- Upper edge member of a bureau's sloping flap. It closes the gap to the case and houses the end of the lock.
- Datum, on the flap: y up from the hinge pin, n out from the writing face, x from the middle.
- Veneers cover n = 0 to 1.5 and 26.5 to 28.
- Panel below: ends at y = 347, with a tongue 8 mm thick and 10 mm long centred at n = 14.
- End members meet it on lines from x = ±494.5, y = 347 to x = ±536.5, y = 386.
- Shut, the flap lies at 42.5 degrees. The case has a face at y = 371 from the writing side up to n = 19, then a bevel along n = 19 for the flap to rest on. The flap must not rise above the case's level top, which cuts the outer veneer at y = 378.
- Lock: 44 mm wide, 10.5 mm deep from n = 0, ending at y = 369, where its bolt comes out.
- About 30 N rests on the bevel. Seasonal humidity; 40 a year.

The member needs a crisp, hard-wearing edge, so it is solid walnut with the grain along its length, routed and varnished. It is 25 mm thick between the veneers.

The writing side stops at y = 369, 2 mm short of the case, so the flap can swell without jamming. Above that only a lip goes on, from n = 19 outwards to y = 386. It overlaps the bevel by 15 mm, covers the gap and stops the flap. The lip is 7.5 mm thick, or 9 mm with its veneer. Its end is cut to lie level with the case top when shut.

A groove 8.2 mm wide and 10.2 mm deep takes the panel's tongue. The ends are cut at an angle to meet the end members, which hide their end grain.

A pocket 45 mm wide and 11 mm deep from the writing face runs out through the upper edge, so the lock can be let in flush and its bolt has a clear way.

The model, in FreeCAD:

```python
"""Fall top rail."""

import math

import FreeCAD as App
import Part
from FreeCAD import Vector

WIDTH = 1200
HEIGHT = 1150
FIT, PLAY = 0.2, 0.5  # in a glued joint; around a piece that is slid in
VENEER = 1.5  # sawn walnut, on both faces of the fall; not drawn here
PLINTH = 20  # stands out before and beside the case
SEAT_H = 32  # floor of the rebate that the case stands in
FOOT_H = 191
CASE_Z = FOOT_H + SEAT_H
CASE_X = WIDTH / 2 - PLINTH
CASE_H = HEIGHT - CASE_Z
SIDE_T = 30
INNER_X = CASE_X - SIDE_T
DECK_Z, PANEL_T = 648, 28  # writing surface; deck, top and fall with their veneers
CORE_T = PANEL_T - VENEER
HINGE_T = 1.5
KNUCKLE = 6.5
HINGE_RISE = KNUCKLE / 2 - HINGE_T  # the pin above the writing surface
SLOPE, FALL_PROUD, FALL_GAP = 42.5, 9, 1.5
FALL_X, FALL_L, LIP_END = INNER_X - FALL_GAP, 369, 386
SLOPE_N = PANEL_T - FALL_PROUD  # the sides' slope, over the writing face
BEAD_W = 12
END_BAND = 42
FIELD_TOP = 347
BAND_X = FALL_X - BEAD_W
FIELD_X = BAND_X - END_BAND
FALL_TONGUE_T, FALL_TONGUE = 8, 10
FALL_GROOVE = FALL_TONGUE + FIT
LOCK_W, LOCK_T = 44, 10.5

# The lip's top edge is level when the fall is closed
sin, cos = math.sin(math.radians(SLOPE)), math.cos(math.radians(SLOPE))
rise = CASE_H - DECK_Z - HINGE_RISE
level_y = (rise - (CORE_T + HINGE_RISE) * cos) / sin
level_z = (rise - LIP_END * sin) / cos - HINGE_RISE


def prism(points, direction):
    """Extrude the closed polygon through the points."""
    return Part.Face(Part.makePolygon(points + points[:1])).extrude(direction)


# Grooved for the panel, with the lip and its level edge at the top
groove_low = (PANEL_T - FALL_TONGUE_T - FIT) / 2
groove_high = (PANEL_T + FALL_TONGUE_T + FIT) / 2
profile = [
    (FIELD_TOP, VENEER),
    (FALL_L, VENEER),
    (FALL_L, SLOPE_N),
    (LIP_END, SLOPE_N),
    (LIP_END, level_z),
    (level_y, CORE_T),
    (FIELD_TOP, CORE_T),
    (FIELD_TOP, groove_high),
    (FIELD_TOP + FALL_GROOVE, groove_high),
    (FIELD_TOP + FALL_GROOVE, groove_low),
    (FIELD_TOP, groove_low),
]
rail = prism([Vector(-FALL_X, y, z) for y, z in profile], Vector(2 * FALL_X, 0, 0))

# Mitred ends
outline = prism(
    [
        Vector(-FIELD_X, FIELD_TOP, 0),
        Vector(FIELD_X, FIELD_TOP, 0),
        Vector(BAND_X, LIP_END, 0),
        Vector(-BAND_X, LIP_END, 0),
    ],
    Vector(0, 0, PANEL_T),
)

# The lock's body runs through the rail's writing side
seat_w = LOCK_W + 2 * PLAY
lock_seat = Part.makeBox(
    seat_w, FALL_L - FIELD_TOP, LOCK_T + PLAY, Vector(-seat_w / 2, FIELD_TOP, 0)
)

result = rail.common(outline).cut(lock_seat).removeSplitter()
Part.show(result)
```
